A rod keeps a robot's hand parallel while its forearm swings. The rod runs level, well below the hand's plate, and something has to hold its end there.

The plate is 6.35 mm thick, with a 4.5 mm hole for an M4 screw from above. Straight below that hole, the seat for the rod's ball end must lie 33.9 mm under the plate. The ball end is clamped by an M4 × 16 screw from beneath, through 7.8 mm of washer and ball, and its middle is 4.3 mm below the seat.

The rod pulls and pushes level, many times in each tune; its worst load, when something is trapped at the hand, is 58 N either way. At full swing the forearm's cover comes within 11 mm of the hole's axis below the plate. Quantity: 24 a year, in a dry hall.

Only a straight spacer with a thread in each end is needed, so it is bright round bar in stainless 303, faced to 33.9 mm and tapped. It needs no coating.

The load decides the diameter. It acts 33.9 + 4.3 = 38.2 mm below the plate, so the moment there is 58 × 38.2 = 2,200 N mm. On a 12 mm bar the post would tip about the edge of its end face, 5.7 mm from the screw's axis, so the screw must clamp with more than 2,200/5.7 = 390 N. A tightened M4 gives several times that, and the joint stays shut as the load reverses. The bending stress is about 2,200/170 = 13 MPa.

At 12 mm the post still clears the forearm's cover by nearly 5 mm. The M4 threads are 10 mm deep at both ends: the lower screw enters 8.2 mm and must not bottom. The edges are broken by 0.3 mm.

CAD program (CadQuery, mm):

```python
"""Link post."""

import cadquery as cq

MEDIUM = 4.76
PLATE = 6.35
LINK_POST_D = 12
LEG_END = -39.5
LINK_TOP = LEG_END - MEDIUM
PALM_TOP = -4
PALM_LOW = PALM_TOP - PLATE

d = LINK_POST_D
length = PALM_LOW - LINK_TOP
edge = 0.3
thread = 4
pitch = 0.7
depth = 10
core = thread - pitch
drilled = depth + 3 * pitch

result = (
    cq.Workplane("XY")
    .circle(d / 2)
    .extrude(length)
    .faces("<Z or >Z")
    .edges()
    .chamfer(edge)
    .faces(">Z")
    .workplane(origin=(0, 0, length))
    .cboreHole(core, thread, depth, drilled)
    .faces("<Z")
    .workplane(origin=(0, 0, 0))
    .cboreHole(core, thread, depth, drilled)
)
```
